At the free front corner of a painted chest of drawers stands this upright, where children will brush past it. From the outer side, the front and the foot's top, it is 738 mm high. Side rails 26 thick butt against it 40 back, flush outside, with dowels 17 in at heights 24, 40, 698 and 714. A 4 mm side panel lies 4 in from the outside, its front edge 33 back. Drawer runners fill 27 to 45 in, with dowels 36 in at heights 52, 68, 396, 412, 568, 584, 698 and 714. The front sill's dowels are 13 back at heights 24 and 40; three front rails have theirs 11 and 29 back at 383, 555 and 727. The foot's dowel is 15 in and 15 back. Dowels are 8 mm and enter 13. Foot and top have square corners. One rail joint may carry 600 N. Yearly need: 200.

Side rail and runner stand next to each other behind this stile: 26 + 18 mm with 1 mm between them. That makes it 45 mm wide, and the 40 mm depth brings it back to their ends.

It is beech, sawn from strip with the panel groove already run along it. The groove is 4.4 mm wide and 8 deep, which leaves the 4 mm panel 0.4 mm of play in thickness and 1 mm at its edge.

The exposed corner is rounded to 12 mm on the router. The full round stops 35 mm short of each end and runs out on a 20 mm radius, so the ends stay square where they meet the square foot and top. The dowel holes are bored in a jig. Two 8 mm dowels take the 600 N at 6 N/mm². Paint covers the visible faces.

The part in FreeCAD (millimetres):

```python
"""Outer stile. Heights are from the floor, so the foot's top is at z = 75; the front is at y = 0, and the finished stile runs from its outer side at x = 0 to x = -45."""

import math

import FreeCAD as App
import Part
from FreeCAD import Vector

FOOT_H = 75
OUTER_W = 45
FRONT_T = 40
RAIL_H, DIVIDER_H = 50, 22
CORNER_R, CORNER_STOP, RUN_OUT = 12, 35, 20  # rounded outer corners: radius, distance from the stile's ends, radius of the run-out
PLY, LIP, GROOVE = 4, 4, 8  # side panel, the wood outside it, and the groove's depth
PLAY = 0.4
GUIDE_W = 18
SMALL_H = 150
DEEP_H = 2 * SMALL_H + DIVIDER_H
SILL_Z = FOOT_H + RAIL_H
LEVELS = (SILL_Z, SILL_Z + DEEP_H + DIVIDER_H, SILL_Z + DEEP_H + SMALL_H + 2 * DIVIDER_H)  # the drawers slide at these heights
CHEST_Z = LEVELS[2] + SMALL_H + DIVIDER_H
DOWEL_D = 8
SHALLOW = 13
RAIL_Z, SIDE_X, SILL_Y, DIVIDER_Y = (24, 40), 17, 13, (11, 29)  # places in the rails' ends
FOOT_IN = 15
DIVIDER_DOWELS = [(y, DIVIDER_H / 2) for y in DIVIDER_Y]


def heights(*rails):
    """Where the dowels of these rails meet a stile; a rail at the top of a case is turned over."""
    return [z + (-dz if z == CHEST_Z else dz) for z in rails for dz in RAIL_Z]


CHEST_SIDE = [(SIDE_X, z) for z in heights(FOOT_H, CHEST_Z)]
RUNNER_Z = heights(*[z - DIVIDER_H for z in LEVELS], CHEST_Z)
OUTER_SIDE = CHEST_SIDE + [(OUTER_W - GUIDE_W / 2, z) for z in RUNNER_Z]
INNER_SIDE = [(SILL_Y, z) for z in heights(FOOT_H)] + [
    (y, z - dz) for z in (*LEVELS[1:], CHEST_Z) for y, dz in DIVIDER_DOWELS
]


def corner(z):
    """The waste outside the rounded corner, drawn at height z."""
    mid = CORNER_R * (1 - math.sqrt(0.5))
    a = Vector(0, CORNER_R - RUN_OUT, z)
    b = Vector(CORNER_R, CORNER_R - RUN_OUT, z)
    c = Vector(CORNER_R, 0, z)
    d = Vector(0, CORNER_R, z)
    edges = [
        Part.LineSegment(a, b).toShape(),
        Part.LineSegment(b, c).toShape(),
        Part.Arc(c, Vector(mid, mid, z), d).toShape(),
        Part.LineSegment(d, a).toShape(),
    ]
    return Part.Face(Part.Wire(edges))


stile = Part.makeBox(OUTER_W, FRONT_T, CHEST_Z - FOOT_H, Vector(0, 0, FOOT_H))

# groove for the side panel
groove = Part.makeBox(PLY + PLAY, GROOVE, CHEST_Z - FOOT_H, Vector(LIP, FRONT_T - GROOVE, FOOT_H))
stile = stile.cut(groove)

# rounded corner with a run-out at each end
low, high = FOOT_H + CORNER_STOP, CHEST_Z - CORNER_STOP
stile = stile.cut(corner(low).extrude(Vector(0, 0, high - low)))
for z, way in ((low, -1), (high, 1)):
    stile = stile.cut(corner(z).revolve(Vector(0, CORNER_R - RUN_OUT, z), Vector(way, 0, 0), 90))

# dowel holes in the back, the inner side and the foot
back = [Part.makeCylinder(DOWEL_D / 2, SHALLOW, Vector(x, FRONT_T, z), Vector(0, -1, 0)) for x, z in OUTER_SIDE]
inner = [Part.makeCylinder(DOWEL_D / 2, SHALLOW, Vector(OUTER_W, y, z), Vector(-1, 0, 0)) for y, z in INNER_SIDE]
foot = Part.makeCylinder(DOWEL_D / 2, SHALLOW, Vector(FOOT_IN, FOOT_IN, FOOT_H))
for hole in back + inner + [foot]:
    stile = stile.cut(hole)

result = stile.removeSplitter().mirror(Vector(0, 0, 0), Vector(1, 0, 0))
Part.show(result)
```
